Users bolt their chip holders to this part, and it turns with them. Loads are light: 0.2 kg and a drive torque of 25 mN m. What counts is that it runs true.

Heights are from the top face, downward.
- Chip holders: four M1.6 screws on a 21.2 mm circle, at 0, 90, 180 and 270 degrees. Their pins go into six plain 1.2 mm holes, at (±5, ±5) and (0, ±6.3) mm from the middle.
- Bearing: 10 x 15 x 3 mm, from 2.7 to 5.7 mm down. It is already preloaded, and a press fit would spoil that.
- A drive disc is drawn up from below by three M1.6 screws on a 7 mm circle. It has a 10.02 mm recess, whose floor is 6.1 mm down.
- The fixed lid's top is 1.3 mm down. Its opening is 26 mm wide to 2.2 mm down and 14 mm wide below that.
- A 4 mm bore through the middle stays clear.

Clean air; 60 a year.

Running true means cutting hub, shoulder and face in as few settings as possible, so the table is turned from 6061-T6 and only drilled and tapped afterwards.

The flange is 25.5 mm wide and 2 mm thick. It turns in the lid's opening with 0.25 mm all round and 0.2 mm underneath, and the 21.2 mm screw circle fits on it. The M1.6 threads go through the full 2 mm. Nothing in the table stops a long screw: 2.2 mm down it meets the fixed lid, jams the table and strains the bearing. Blind threads are no way out: the drill's run-on and point take 0.9 mm, and over a floor of 0.3 mm only 0.8 mm of thread would be left. The user's instructions must therefore limit screws and pins to a reach of 2 mm below the face, which keeps them 0.2 mm clear of the lid. The model states this limit at the holes.

The hub is 9.98 mm, which leaves 0.01 mm all round in the bearing. It slides in and is bonded, so the preload stays as supplied. An 11.2 mm shoulder meets the inner ring and passes the lid's 14 mm opening. The hub reaches 0.4 mm past the bearing and centres the drive disc in its recess.

Between the 4 mm bore and the hub's skin there is 3 mm of wall. The three M1.6 threads sit in its middle, with 0.7 mm on either side. Six plain 1.2 mm holes complete the face.

The model, in CadQuery:

```python
"""Rotary table, upright. Its top face, from which the brief counts down, is at z = 11.3."""

from math import radians, tan
import cadquery as cq

M16 = 1.6
PITCH = {M16: 0.35}
RUN_ON, DRILL_ANGLE = 0.7, 140  # the pilot goes on under a tap
LEAD_IN = 0.2
EDGE = 0.2
TABLE_D = 25.5
TABLE_Z = 9.3
TABLE_TOP = 11.3
BORE_D = 4
BEARING_BORE = 10
BEARING_B = 3
BEARING_Z = 5.6
BEARING_PLAY = 0.02
SHOULDER_D = 11.2
HUB_Z = 5.2
ROTOR_SCREW_R, ROTOR_SCREW_DEPTH = 3.5, 2.8
TABLE_THREAD_R = 10.6
TABLE_PINS = [(5, 5), (5, -5), (-5, 5), (-5, -5), (0, 6.3), (0, -6.3)]
PIN_D, PIN_LEAD = 1.2, 0.1

hub, bore, r, seat = (BEARING_BORE - BEARING_PLAY) / 2, BORE_D / 2, TABLE_D / 2, BEARING_Z + BEARING_B
table = (
    cq.Workplane("XZ")
    .polyline([
        (bore, HUB_Z), (hub - LEAD_IN, HUB_Z), (hub, HUB_Z + LEAD_IN), (hub, seat),
        (SHOULDER_D / 2, seat), (SHOULDER_D / 2, TABLE_Z), (r, TABLE_Z),
        (r, TABLE_TOP - EDGE), (r - EDGE, TABLE_TOP), (bore, TABLE_TOP),
    ])
    .close()
    .revolve(360, (0, 0, 0), (0, 1, 0))
)

# the face's are open below: users' screws and pins may reach 2 down at most, as the fixed lid lies 2.2 down
table = (
    table.copyWorkplane(cq.Workplane("XY", origin=(0, 0, TABLE_TOP)))
    .polarArray(TABLE_THREAD_R, 0, 360, 4)
    .cskHole(M16, M16 + 2 * LEAD_IN, 90)
    .pushPoints(TABLE_PINS)
    .cskHole(PIN_D, PIN_D + 2 * PIN_LEAD, 90)  # plain, not tapped M1.2
)

# blind rotor screw holes, tapped from below
core = (M16 - PITCH[M16]) / 2
end = ROTOR_SCREW_DEPTH + RUN_ON
point = core / tan(radians(DRILL_ANGLE / 2))
tool = (
    cq.Workplane("XZ")
    .polyline([
        (0, 0), (M16 / 2, 0), (M16 / 2, ROTOR_SCREW_DEPTH),
        (core, ROTOR_SCREW_DEPTH), (core, end), (0, end + point),
    ])
    .close()
    .revolve(360, (0, 0, 0), (0, 1, 0))
    .val()
)
rotor_screws = (
    cq.Workplane("XY", origin=(0, 0, HUB_Z))
    .polarArray(ROTOR_SCREW_R, 0, 360, 3)
    .eachpoint(lambda loc: tool.moved(loc), useLocalCoordinates=True)
)

result = table.cut(rotor_screws)
```
